- Guides a sliding cabin door in an aluminium channel, without grease.
- Heights from the middle of the channel's web: web face 2.5, underside of the lips 6, top of the lips 8.5, the steel door arm's face 11.5 mm.
- The channel is 20 mm wide inside, and the slot between its lips is 10 mm.
- The arm is fixed by two 3 mm thread-forming screws, 24 mm apart along the channel. They are 10 mm long, through 2 mm of steel.
- Load: up to 62 N across the channel, when a hand forces the door.
- Motion: 320 mm strokes at 120 mm/s.
- Dust and splashed drinks; 24,000 a year.

Running dry on aluminium calls for acetal, and the number calls for injection moulding.

The sole is 19.5 mm wide and 2.6 thick, in a space of 20 × 3.5. That leaves 0.25 mm at each edge and 0.45 at each face, so it slides freely but does not rattle far. It is 40 mm long with 3 mm corners. The 62 N then bears on about 34 × 2.6 mm, or 0.7 MPa.

Two bosses rise through the slot to the arm. They are 6.8 mm across at the tip and 7 at the root, so they stay 1.5 mm clear of the lips, and only the sole guides. Their 2.3 mm pilot holes run right through, which gives the screws their full length. A 2 mm rib joins the bosses and stiffens them along the channel. Across it they carry the 62 N alone: with a lever of 7.25 mm from the middle of the sole to the arm, that bends the two with about 7 MPa, and acetal yields at about 60.

All draft runs one way, so a plain two-part mould makes it.

The model, in OpenSCAD:

```openscad
// Shoe. Its z is the distance from the middle of the channel's web.

$fn = 96;

eps = 0.01;
BOTH = [-1, 1];
BOSS_D = 6.2;
PILOT_D = 2.3;  // pilot holes for 3 mm thread-forming screws; the bosses here are made 0.6 wider
WEB = 5;
TRACK_W = 20;
TRACK_U = 6;
ARM_U = 11.5;
SHOE_L = 40;
SHOE_PITCH = 24;

SHOE_PLAY = 0.25;
SHOE_SIDE_PLAY = 0.45;

sole = WEB / 2 + SHOE_SIDE_PLAY;
top = TRACK_U - SHOE_SIDE_PLAY;

module rounded_rectangle(w, h, r) {
    offset(r) square([w - 2 * r, h - 2 * r], center = true);
}

// A round boss of diameter d at its tip, which widens downwards by the draft.
module boss(d, length, draft) {
    cylinder(r1 = d / 2 + length * tan(draft), r2 = d / 2, h = length);
}

// A rounded pad, which is larger by grow all round at its far end.
// Its foot reaches eps below z = 0, along the same draft.
module drafted_pad(w, h, r, length, grow) {
    hull()
        for (x = BOTH, y = BOTH)
            translate([x * (w / 2 - r), y * (h / 2 - r), -eps])
                cylinder(r1 = r - grow * eps / length, r2 = r + grow, h = length + eps);
}

difference() {
    union() {
        translate([0, 0, sole])
            linear_extrude(top - sole)
                rounded_rectangle(TRACK_W - 2 * SHOE_PLAY, SHOE_L, 3);
        for (s = BOTH)
            translate([0, s * SHOE_PITCH / 2, top - eps])
                boss(BOSS_D + 0.6, ARM_U - top + eps, 1);
        translate([0, 0, top])
            drafted_pad(2, SHOE_PITCH, 0.5, ARM_U - top, -0.15);
    }
    for (s = BOTH)
        translate([0, s * SHOE_PITCH / 2, 0])
            cylinder(d = PILOT_D, h = ARM_U + eps);
}
```
